A guided vehicle's body rests on two rocking arms. Each arm swings on a pin held between two lugs under the floor; this is the lug on the outboard side.

- Datum: the pivot axis. The underside of the steel floor is 28 mm above it, and a vertical steel bulkhead stands 18 mm behind it. Floor and bulkhead are welded together in that corner.
- The pin's end is 16 mm in diameter and 7 mm long. Its 20 mm shoulder is drawn against the lug's inboard face by an M8 screw with a 23 mm washer on the outboard face, so the tip must not come through.
- The bore must line up with a 20 mm bore in the opposite lug, 70 mm away face to face.
- Load: up to 1.5 kN upward, with knocks along the vehicle.
- Indoors, near the floor, damp at times.
- 400 a year.

The lug fills the corner between floor and bulkhead, so it can be welded along two edges: 45 mm down the bulkhead and 52 mm under the floor. Both neighbours are steel, so it is laser-cut from S235.

The plate is 8 mm thick. The 7 mm pin tip then stops 1 mm short of the outer face, and the washer clamps the lug against the pin's shoulder. At 1.5 kN the bore sees 1,500 / (16 × 7) = 13 MPa.

A 4 mm corner is cut off at the top to clear the weld between floor and bulkhead. The front edge slopes from the longer top to the bottom, 21 mm below the axis, which leaves 13 mm under the bore. The lower front corner is rounded to 10 mm.

Welding would pull a finished bore out of line, so it is drilled and reamed to 16 mm afterwards, in one jig with the opposite lug.

The part in CadQuery (millimetres):

```python
"""Outer lug."""

import cadquery as cq

SLAB = 8
SKIRT_Z = 25
PIVOT_X = -125
PIVOT_Z = 57
PIVOT_TIP = 16
LUG_R, LUG_L = 21, 56
TUBE = (40, 20)
UNDER_FLOOR = SKIRT_Z + sum(TUBE)
BAY_X = 107
bore = PIVOT_TIP

back, top = -BAY_X - PIVOT_X, UNDER_FLOOR - PIVOT_Z
lug = (
    cq.Workplane("XY")
    .polyline([(back, -LUG_R), (back, top - 4), (back - 4, top), (back - LUG_L, top), (-LUG_R, -LUG_R)])
    .close()
    .extrude(SLAB)
    .edges("|Z")
    .edges(cq.selectors.NearestToPointSelector((-LUG_R, -LUG_R, SLAB / 2)))
    .fillet(10)
    .faces(">Z")
    .workplane(origin=(0, 0, SLAB))
    .hole(bore)
)

result = lug
```
